A walk-behind cleaning machine rolls on two swivel castors at its rear. This part joins them to the thin floor of its electrics bay, and the heavy transformer above is bolted through it.

Datum: midway between the swivel axes; x across, y to the rear.
- Floor: 340 mm wide, flat, its underside 136 mm above the ground. It closes the top of every castor hole.
- Castors: 128 mm high, swivel axes at x ±120. Each has four 9 mm holes, 80 apart in x and 60 in y, in a 3 mm top plate.
- Transformer: 14 kg, M8 threads at x ±62, y −40 and +60, reached from below.
- Free room in y: −90 to +90.
- Load per castor: 600 N upward, or 600 N sideways at the ground.
- Splashed with water; 300 a year.

The floor is 136 mm up and the castors are 128 mm high, so the plate is 8 mm thick. That suits the castor bolts. The floor shuts off the space above, so nuts can't be fitted there, and the plate itself is tapped M8. A 10 mm bolt through the castor's 3 mm plate gets 7 mm of thread and stops 1 mm short of the floor.

A sideways knock of 600 N, 128 mm below, pulls on two bolts 60 mm apart: 600 × 128 / (2 × 60) = 640 N each, which is little for M8.

One plate, 340 × 160 mm, carries both castors, so their holes are true to each other. The transformer's screws pass through 9 mm holes. A window of 100 × 130 mm in the middle saves 0.8 kg.

It is laser-cut from S235, which welds to the floor and takes the same powder coat.

The part in build123d (millimetres):

```python
"""Castor plate."""

from build123d import *

BAY_HALF = 170
CASTOR_AT, CASTOR_PLATE, CASTOR_WINDOW = (120, 1020), (2 * BAY_HALF, 160, 8), (100, 130)
TRANSFORMER_AT = (0, 1030)
TRANSFORMER_HOLES = (124, 100)
CLEAR = {3: 3.4, 4: 4.5, 5: 5.5, 6: 6.6, 8: 9}
SWIVEL_CASTOR_BRAKE_HX = 80  # bolt holes apart, along the plate's length
SWIVEL_CASTOR_BRAKE_HY = 60  # bolt holes apart, along its width
TRANSFORMER_FEET = [(s * TRANSFORMER_HOLES[0] / 2, k * TRANSFORMER_HOLES[1] / 2) for s in (-1, 1) for k in (-1, 1)]
TRANSFORMER_SCREWS = [(TRANSFORMER_AT[0] + x, TRANSFORMER_AT[1] + y) for x, y in TRANSFORMER_FEET]
CASTOR_BOLTS = [(s * CASTOR_AT[0] + i * SWIVEL_CASTOR_BRAKE_HX / 2, k * SWIVEL_CASTOR_BRAKE_HY / 2) for s in (-1, 1) for i in (-1, 1) for k in (-1, 1)]

with BuildPart() as plate:
    with BuildSketch():
        RectangleRounded(*CASTOR_PLATE[:2], 10)
        RectangleRounded(*CASTOR_WINDOW, 10, mode=Mode.SUBTRACT)
        with Locations(CASTOR_BOLTS):
            Circle(4, mode=Mode.SUBTRACT)  # tapped M8
        with Locations([(x, y - CASTOR_AT[1]) for x, y in TRANSFORMER_SCREWS]):
            Circle(CLEAR[8] / 2, mode=Mode.SUBTRACT)
    extrude(amount=CASTOR_PLATE[2])

result = plate.part
```
